- Takes the motor's drive to the hollow input sleeve of a robot's foot-axis reducer.
- Datum: the sleeve's axis and its flange face, height 0, positive upward.
- Sleeve: journal Ø60.01 above a flange Ø92, with six M6 threads on Ø78.
- Mating pinion: 30 teeth, module 2, 20° pressure angle, 116 mm away, toothed from height −2 to +20.
- A bearing boss, Ø96, hangs over the middle at height 22.
- Torque at this gear: 18 N m rated, 55 N m peak, both ways, at up to 950 rpm.
- Runs in grease in a closed room.
- Needed: 300 a year.

A centre distance of 116 mm at module 2 needs 116 teeth in all, so this gear has 86. Peak force on them is 55 / 0.086 = 640 N. Over a face of 18 mm, with a form factor of 2.7, root stress is 640 × 2.7 / (18 × 2) = 48 MPa, so wear decides. I use 42CrMo4, hobbed and induction hardened.

The face lies 2 mm inside the pinion's at both ends, so small height errors don't matter.

The middle is a 10 mm web inside a Ø150 recess. The M6 heads stand 6 mm high in its 8 mm depth, clear of the boss. About 8.5 mm of rim remains under the teeth.

The bore is ground to 60.04, which centres the wheel on the journal with 0.03 mm of play. Six screws carry the torque.

The model, in CadQuery:

```python
"""J1 wheel."""

import math
import cadquery as cq

CLEAR = {3: 3.4, 4: 4.5, 5: 5.5, 6: 6.6, 8: 9, 10: 11, 12: 13.5, 16: 17.5}


def polar(radius, angle):
    return radius * math.cos(math.radians(angle)), radius * math.sin(math.radians(angle))


PILOT_PLAY = 0.04
J1_MODULE = 2
J1_WHEEL_TEETH = 86
J1_WHEEL_W = 18
J1_WHEEL_WEB = 10
J1_WHEEL_RIM = 150
J1_SLEEVE_D = 60
BACKLASH = 0.12


def involute(module, teeth, angle, backlash=BACKLASH):
    """Half the angle of a tooth, in radians, at the radius where the pressure angle is angle."""
    pressure = math.radians(20)
    return (math.pi / 2 - backlash / module) / teeth + math.tan(pressure) - pressure - math.tan(angle) + angle


def gear_outline(module, teeth):
    """Involute teeth, 20 degrees, with a gap on +x."""
    pitch = module * teeth / 2
    base, root, tip = pitch * math.cos(math.radians(20)), pitch - 1.25 * module, pitch + module
    radii = [max(base, root + 0.3 * module), pitch, tip]
    halves = [math.degrees(involute(module, teeth, math.acos(base / r))) for r in radii]
    foot = halves[0] + math.degrees(0.25 * module / root)
    outline = cq.Workplane("XY")
    for k in range(teeth):
        middle = 360 * (k + 0.5) / teeth
        up, down = ([polar(r, middle + way * half) for r, half in zip(radii, halves)] for way in (-1, 1))
        first, last = polar(root, middle - foot), polar(root, middle + foot)
        outline = outline.lineTo(*first) if k else outline.moveTo(*first)
        outline = (
            outline.lineTo(*up[0])
            .threePointArc(up[1], up[2])
            .threePointArc(polar(tip, middle), down[2])
            .threePointArc(down[1], down[0])
            .lineTo(*last)
        )
    return outline.close()


lead = 0.5
bore_r = (J1_SLEEVE_D + PILOT_PLAY) / 2
rim_r = J1_WHEEL_RIM / 2

J1_WHEEL_INSIDE = [
    (0, 0),
    (bore_r + lead, 0),
    (bore_r, lead),
    (bore_r, J1_WHEEL_WEB - lead),
    (bore_r + lead, J1_WHEEL_WEB),
    (rim_r, J1_WHEEL_WEB),
    (rim_r, J1_WHEEL_W - lead),
    (rim_r + lead, J1_WHEEL_W),
    (0, J1_WHEEL_W),
]

inside = cq.Workplane("XZ").polyline(J1_WHEEL_INSIDE).close().revolve(360, (0, 0, 0), (0, 1, 0))
holes = cq.Workplane("XY").polarArray(78 / 2, 0, 360, 6).circle(CLEAR[6] / 2).extrude(J1_WHEEL_WEB)

wheel = gear_outline(J1_MODULE, J1_WHEEL_TEETH).extrude(J1_WHEEL_W).cut(inside).cut(holes)

result = wheel
```
